Where the rear left arm leaves a drone's body, a metal arm root stands out of the painted hull. Cover the gap so that the body runs smoothly into the arm; 100 a year.

Work from the hinge point on the arm's axis: x outward, y toward the fold side, which is forward, z down along the pin. The root's shank is 18 x 36 mm (y by z) and runs from x -44 to -15. Its head then fills y -18 to 22 and z ±18, out to x -8.4. From there two ears for the pin run on to x 7, at y 8 to 22, and a tongue to x 25, at y -17.5 to -8 and z ±12. A locking sleeve, 40 mm in diameter, begins at x 12 when closed. The arm swings 104° toward +y about a pin at y 15, and nothing may stand in its way.

The hull's side wall is 63 mm from the aircraft's centreline and the hinge point 93 mm. At the hinge point's height the tail's face lies 2 mm ahead of that point; it leans 13° aft toward its top, and a 12 mm radius joins it to the side wall. The arm points 30° aft and 5.5° down; the pin's top leans 8° away from the fold side. The hull takes no arm loads. Rain, sun, -20 to 50 °C.

The inner face has to follow a curved hull corner that meets the arm at a compound angle. Powder printing in PA12 makes that as readily as a flat face. The fairing is bonded to the hull and painted.

From the hull it narrows to 41 mm in height, ending 0.6 mm short of the face of the root's head. It clears the root by 0.2 mm all round, so the arm's bending stays in the metal. Beside the shank it is hollow, which saves mass.

A shroud runs on to x 11, 1 mm short of the closed sleeve, with walls about 2.3 mm thick. It covers the back of the joint only: everything beyond y 7.5 is cut away, because the arm swings out on that side.

At the tail the fairing stops in a blunt edge, since a feathered one would chip in handling. The fold side also has a round recess, 7 mm across.

The model, in CadQuery:

```python
"""Rear left fairing, in the aircraft's coordinates: x to its left, y aft, z up from the ground. The hinge point is at (93, 196, 318)."""

import math
import cadquery as cq

HALF = 63
EDGE_R, TAIL_R = 12, 24
TOP, KNEE_Y, BACK_SLOPE = 451, -64, 17
BELLY_Z, BELLY_SLOPE, TAIL = 234, 13, 170  # the belly at y = 0; TAIL is measured along it
NOSE_SEAM_Y = -134
HULL_SEAM = [(-200, 335), (-158, 335), (NOSE_SEAM_Y, 325), (98, 370), (220, 342)]
TAIL_LAND = [(60, 99), (50, 111), (53, 137), (59, 150)]  # x and height of the blunt edge in which a fairing ends on the tail
FAIRING_WALL, FAIRING_ROOM, FAIRING_ROOM_Y = 1.5, (38, 37, 8), 1.5  # a fairing is hollow beside the arm root: width, height, radius
REAR = dict(hinge=(93, 196, 318), heading=30, lean=8)
DROOP = 5.5
GLUE_GAP = 0.1
PIN_OFFSET = 15
EAR_R = 7
ROOT_FACE, ROOT_SHOULDER, ROOT_FOOT, ROOT_HALF, ROOT_SHANK, ROOT_R = -8.4, -15, -44, 18, 9, 4
SHROUD_END, SHROUD_EDGE = 11, 7.5


def tan(angle):
    return math.tan(math.radians(angle))


def turn(axis, angle):
    return cq.Location((0, 0, 0), axis, angle)


BELLY = cq.Location((0, 0, BELLY_Z), (1, 0, 0), -BELLY_SLOPE)
ALONG_X = turn((0, 1, 0), 90)
# At the hinge, x along the arm, y toward the side to which it folds, z along the pin.
HINGE = (
    cq.Location(REAR["hinge"], (0, 0, 1), REAR["heading"])
    * turn((0, 1, 0), DROOP)
    * turn((1, 0, 0), 180 - REAR["lean"])
)


def belly_z(y):
    return BELLY_Z - y * tan(BELLY_SLOPE)


def on_belly(y, z):
    """A point given along and above the belly, as y and z."""
    return (BELLY * cq.Location((0, y, z))).toTuple()[0][1:]


def sketch_on(frame, name, x=0, y=0):
    """A workplane parallel to one of a frame's own planes."""
    return cq.Workplane(cq.Plane(frame * cq.Location(cq.Plane.named(name, (x, y, 0)))))


def rounded(width, height, radius):
    return cq.Sketch().rect(width, height).vertices().fillet(radius).reset()


def skin(grow=0):
    """The tail end of the wedge of the body, or the same with a wall around it."""
    heel, rise = on_belly(TAIL, 0), on_belly(TAIL, 100)
    lean = (rise[0] - heel[0]) / (rise[1] - heel[1])
    crown_z = (TOP - (heel[0] - lean * heel[1] - KNEE_Y) * tan(BACK_SLOPE)) / (1 + lean * tan(BACK_SLOPE))
    crown = (heel[0] + lean * (crown_z - heel[1]), crown_z)
    side = cq.Workplane("YZ").polyline([(KNEE_Y, belly_z(KNEE_Y)), heel, crown, (KNEE_Y, TOP)]).close()
    if grow:
        side = side.offset2D(grow, "intersection")
    return (
        side.extrude(HALF + grow, both=True)
        .edges("<Z").fillet(EDGE_R + 2 + grow)
        .edges(">Y").fillet(TAIL_R + grow)
        .faces("<X or >X").edges("not <Y").fillet(EDGE_R + grow)
    )


# The fairing flares from the arm root to the body
sections = [(-48, 0, 44, 54, 12), (-30, 2, 45, 48, 10), (ROOT_FACE - 0.6, 2, 45, 41, 6)]
flare = cq.Workplane(
    obj=cq.Solid.makeLoft([
        rounded(height, width, radius).faces().val().outerWire()
        .moved(HINGE * cq.Location((x, shift, 0)) * ALONG_X)
        for x, shift, width, height, radius in sections
    ])
)
below_seam = (
    cq.Workplane("YZ")
    .polyline([*HULL_SEAM, (HULL_SEAM[-1][0], 100), (HULL_SEAM[0][0], 100)])
    .close()
    .extrude(2 * HALF, both=True)
)
room = (
    sketch_on(HINGE, "YZ", ROOT_FOOT, FAIRING_ROOM_Y)
    .placeSketch(rounded(*FAIRING_ROOM))
    .extrude(ROOT_SHOULDER - ROOT_FOOT - 2 * GLUE_GAP - FAIRING_WALL)
    .cut(skin(FAIRING_WALL))
)

# covers the tongue up to the sleeve
shroud = (
    sketch_on(HINGE, "YZ", ROOT_FACE - 0.6, 2)
    .placeSketch(rounded(45, 41, 6).push([(SHROUD_EDGE - 2 + 15, 0)]).rect(30, 50, mode="s"))
    .extrude(SHROUD_END - ROOT_FACE + 0.6)
)

# Pockets for the arm root, with room for glue
gap = 2 * GLUE_GAP
shank = (
    sketch_on(HINGE, "YZ", ROOT_SHOULDER - gap)
    .placeSketch(rounded(2 * (ROOT_SHANK + gap), 2 * (ROOT_HALF + gap), ROOT_R + gap))
    .extrude(ROOT_FOOT - ROOT_SHOULDER - 8)
)
head_outline = (
    cq.Sketch()
    .rect(ROOT_HALF + PIN_OFFSET + EAR_R + 2 * gap, 2 * (ROOT_HALF + gap))
    .vertices("<X").fillet(2 * ROOT_R + gap)
    .reset()
    .vertices(">X").fillet(gap)
    .reset()
)
head = (
    sketch_on(HINGE, "YZ", ROOT_SHOULDER - gap, (PIN_OFFSET + EAR_R - ROOT_HALF) / 2)
    .placeSketch(head_outline)
    .extrude(30)
)

boss = sketch_on(HINGE, "ZX", -27, 18 - FAIRING_WALL).circle(7 / 2 + FAIRING_WALL).extrude(23 - 18 + FAIRING_WALL)
recess = sketch_on(HINGE, "ZX", -27, 18).circle(7 / 2).extrude(27 - 18)

# The strip of the tail that lies between the left and the right fairing
between_lands = (
    sketch_on(BELLY, "XZ", 0, TAIL)
    .polyline([*TAIL_LAND, *((-x, z) for x, z in TAIL_LAND[::-1])])
    .close()
    .extrude(20, both=True)
)

result = (
    flare.cut(skin())
    .intersect(below_seam)
    .cut(room)
    .union(shroud)
    .cut(shank)
    .cut(head)
    .union(boss)
    .cut(recess)
    .cut(between_lands)
)
```
